- Ties a rear post of a rack on castors and levelling feet to the floor, so that a push can't tip it. Two per rack, 120 a year.
- Datum: the floor and the post's rear face, which is 40 mm wide.
- The post has two M6 threads on its middle line, 140 and 160 mm up. Levelling can raise the post by up to 15 mm.
- While the rack rolls, the bracket stays on the post, 12 mm clear of the floor. It is let down after levelling.
- An M10 anchor is then drilled into the floor through the bracket. Doors and hinges above stand up to 27 mm behind the post.
- Room: 100 mm behind the post, and below the door's edge at 243 mm. On the post at the doors' lock side, a glued cable clip reaches down to 200 mm.
- Load: a 250 N push at 1.8 m on a 165 kg rack lifts one side with (250 × 1.8 − 1,619 × 0.185) / 0.6 = 250 N.
- Dry corridor, 18 to 30 °C.

The bracket must follow the post's height and still carry 250 N to an anchor some way behind it. I fold it from 3 mm DC01, laser cut and zinc plated: a gusset with one 40 mm flange on the post and one on the floor.

- **Gusset:** 85 x 185 mm. A plain 40 mm angle would see 250 × 62 / (40 × 3² / 6) = 258 MPa at its bend. While the rack rolls, the top is 12 + 185 = 197 mm up, 3 mm under the cable clip.
- **Floor flange:** the anchor stands 19 mm from the gusset. If only 40 mm of flange works, it sees 250 × 19 / 60 = 79 MPa.
- **Anchor hole:** 11 mm, 65 mm behind the post. This leaves 38 mm from the drill's axis to the hinges.
- **Slot:** 6.6 mm wide, with end centres 128 and 175 mm above the underside. That is 140 − 12 for rolling and 160 + 15 for full lift.
- **Grip:** the slot runs along the pull, so friction holds it. At 3 kN a screw, 2 × 3,000 × 0.1 = 600 N.
- **Corner:** cut away by 7.5 mm where the two bends would meet.

The model, in build123d:

```python
"""Anchor bracket. A gusset with one flange on the post, y = 0, and one for the floor, z = 0. Its slot lets it down once the rack is levelled."""

from build123d import *

CLEAR = {2.9: 3.2, 3: 3.4, 4: 4.5, 5: 5.5, 6: 6.6, 10: 11, 12: 13.5}
HEAVY_T = 3
POST_FACE = 40
FOOT_LIFT = 12
FOOT_JACK = 15
ANCHOR_L, ANCHOR_H, ANCHOR_TOE, ANCHOR_HOLE_AT = 85, 185, 20, (-2, 65)  # brackets behind the rear posts, for M10 floor anchors
ANCHOR_BOLT_Z = (140, 160)


def fold(points, t):
    """Section of a sheet that lies to the left of the line through the points; each bend has an inside radius of t."""
    line = [Vector(p) for p in points]
    ways = [(b - a).normalized() for a, b in zip(line, line[1:])]
    left = [Vector(-w.Y, w.X) for w in ways]
    other = [p + (a + b) * (t / (1 + a.dot(b))) for p, a, b in zip(line, left[:1] + left, left + left[-1:])]
    with BuildSketch() as section:
        Polygon(*line, *other[::-1], align=None)
        for p, q, a, b in zip(line[1:], other[1:], ways, ways[1:]):
            outer, inner = (p, q) if a.cross(b).Z > 0 else (q, p)
            fillet(section.vertices().sort_by_distance(inner)[0], t)
            fillet(section.vertices().sort_by_distance(outer)[0], 2 * t)
    return section.sketch


def pierce(points, d, plane=Plane.XY, depth=1000):
    """Round holes, so deep to both sides of the plane."""
    with BuildSketch(plane) as holes:
        with Locations(*points):
            Circle(d / 2)
    extrude(holes.sketch, depth, both=True, mode=Mode.SUBTRACT)


half, relief = POST_FACE / 2, 2.5 * HEAVY_T
low, high = ANCHOR_BOLT_Z[0] - FOOT_LIFT, ANCHOR_BOLT_Z[1] + FOOT_JACK
with BuildPart() as bracket:
    angle = fold([(-half, 0), (half, 0), (half, ANCHOR_TOE)], HEAVY_T)
    extrude(Plane.XY.offset(relief) * angle, ANCHOR_H - relief, dir=(0, 0, 1))
    extrude(Plane.XZ.offset(-relief) * angle, ANCHOR_L - relief, dir=(0, 1, 0))
    with BuildSketch(Plane.YZ.offset(half - HEAVY_T)):
        Polygon((relief, relief), (ANCHOR_L, relief), (ANCHOR_L, ANCHOR_TOE), (ANCHOR_TOE, ANCHOR_H), (relief, ANCHOR_H), align=None)
    extrude(amount=HEAVY_T)
    with BuildSketch(Plane.XZ), Locations((0, (low + high) / 2)):
        SlotCenterToCenter(high - low, CLEAR[6], rotation=90)
    extrude(amount=-HEAVY_T, mode=Mode.SUBTRACT)
    pierce([ANCHOR_HOLE_AT], CLEAR[10])

result = bracket.part
```
